A satellite receiver has to sit above a drone's flight controller, under a plastic canopy. Two M3 standoffs, 78 mm apart and level, carry the bracket. The receiver is 25 mm square, weighs 12 g and is taped on, its centre midway between the standoffs and 7 mm ahead of their line. Its patch antenna works best over a metal surface. The flight controller's top is 4 mm below the standoffs' ends, and must stay free to move on its dampers. Rotors shake the frame at 58 to 85 Hz, and their blades at 117 to 170 Hz. We build 100 a year.

Level standoffs allow a flat bracket, so it is one laser-cut piece of 6061 sheet with no bends. Nothing hangs below it toward the controller.

A strip 10 mm wide joins the two 3.4 mm holes. Centred under the receiver, it widens to a deck of 40 x 25 mm, which is also the antenna's ground plane.

Thickness is settled by vibration. As a beam on two supports, the strip in 2 mm has a stiffness of 46 N/mm. With about 20 g of receiver and bracket it resonates near 240 Hz, above the blades' 170 Hz. In 1 mm it would come down to about 96 Hz, between rotor and blade frequencies, and the blades would pass through it at every start.

The part in CadQuery (millimetres):

```python
"""GNSS bracket. A bridge over the flight controller, and the antenna's ground plane.

The origin is on the underside, below the receiver's centre; the drone's nose points to -y.
TRAY_SCREWS (the standoffs) and GNSS_Y are measured from the drone's centre.
"""

import cadquery as cq

M3_CLEAR = 3.4
PLATE_T = 2
TRAY_SCREWS = (39, 78)
GNSS_Y = -85
BRIDGE_W = 10
BRIDGE_DECK = (40, 25, 3)

bridge = (
    cq.Workplane("XY")
    .center(0, -TRAY_SCREWS[1] - GNSS_Y)
    .slot2D(2 * TRAY_SCREWS[0] + BRIDGE_W, BRIDGE_W)
    .pushPoints([(-TRAY_SCREWS[0], 0), (TRAY_SCREWS[0], 0)])
    .circle(M3_CLEAR / 2)
    .extrude(PLATE_T)
)

deck = (
    cq.Workplane("XY")
    .rect(BRIDGE_DECK[0], BRIDGE_DECK[1])
    .extrude(PLATE_T)
    .edges("|Z")
    .fillet(BRIDGE_DECK[2])
)

result = bridge.union(deck)
```
